Two motor leads, each 3 mm across, run through a hollow nylon spool that turns with a robot's wrist, and they must be held there so that the winding coil outside never tugs at their plugs. The spool's bore is 21 mm and narrows to 19 mm at a ledge; from that ledge outward, 6 mm of length is free. The leads pass side by side, 7.5 mm from the axis and 30° apart, and the wrist swings 120° either way all day. We need 120 a year.

The leads need a soft grip that doesn't cut their jackets, so I use a rubber disc that is larger than its bore. At 21.5 mm across in a 21 mm bore, it is squeezed by half a millimetre. That holds the disc in place and closes its holes on the leads.

The two holes are 3 mm, the size of the leads, at 7.5 mm from the centre and 30° apart. That leaves 0.9 mm of rubber between them and 1.75 mm to the rim.

The disc is 4 mm thick and rests on the ledge, so a pull toward the plugs can't push it through.

A flat shape with two holes can be cut by laser from NBR sheet, without a mould.

The part in build123d (millimetres):

```python
"""Spool bung."""

import math
from build123d import *

def polar(r, angle):
    return r * math.cos(math.radians(angle)), r * math.sin(math.radians(angle))


def track(corners):
    """An outline round corner circles (x, y, radius), anticlockwise; a hollow corner has a negative radius. Gives each corner's first and last point."""
    leave, meet = [], []
    for (x0, y0, r0), (x1, y1, r1) in zip(corners, corners[1:] + corners[:1]):
        normal = math.degrees(math.atan2(y1 - y0, x1 - x0) - math.acos(round((r0 - r1) / math.hypot(x1 - x0, y1 - y0), 12)))
        u, v = polar(1, normal)
        leave.append((x0 + r0 * u, y0 + r0 * v))
        meet.append((x1 + r1 * u, y1 + r1 * v))
    return list(zip(meet[-1:] + meet[:-1], leave))


def loop(corners):
    if len(corners) == 1:
        return Wire.make_circle(corners[0][2], Plane((*corners[0][:2], 0)))
    ends, edges = track(corners), []
    for (x, y, r), (a, b), (following, _) in zip(corners, ends, ends[1:] + ends[:1]):
        if r:
            edges.append(Edge.make_tangent_arc(a, ((y - a[1]) / r, (a[0] - x) / r, 0), b))
        if math.dist(b, following) > 1e-6:
            edges.append(Edge.make_line(b, following))
    return Wire(edges)


def outline(outer, *inner):
    return Face(loop(outer), [loop(corners) for corners in inner])


def rounds(d, points):
    return [[(x, y, d / 2)] for x, y in points]


RUBBER_GRIP = 0.5  # what holds a rubber part is this much tight
SERVO_LEAD_D = 3
COIL_EXIT = 105
COIL_WRAP = 790
SPOOL_BORE = 21
SPOOL_TURN = 200
SPOOL_STAGGER = 30
BUNG_T = 4
BUNG_R = 7.5
SPOOL_ENTRY = COIL_EXIT - COIL_WRAP + 90
BUNG_LEADS = [polar(BUNG_R, SPOOL_ENTRY - SPOOL_TURN - k * SPOOL_STAGGER) for k in (0, 1)]
BUNG = [[(0, 0, (SPOOL_BORE + RUBBER_GRIP) / 2)], *rounds(SERVO_LEAD_D, BUNG_LEADS)]

with BuildPart() as bung:
    extrude(outline(*BUNG), BUNG_T)

result = bung.part
```
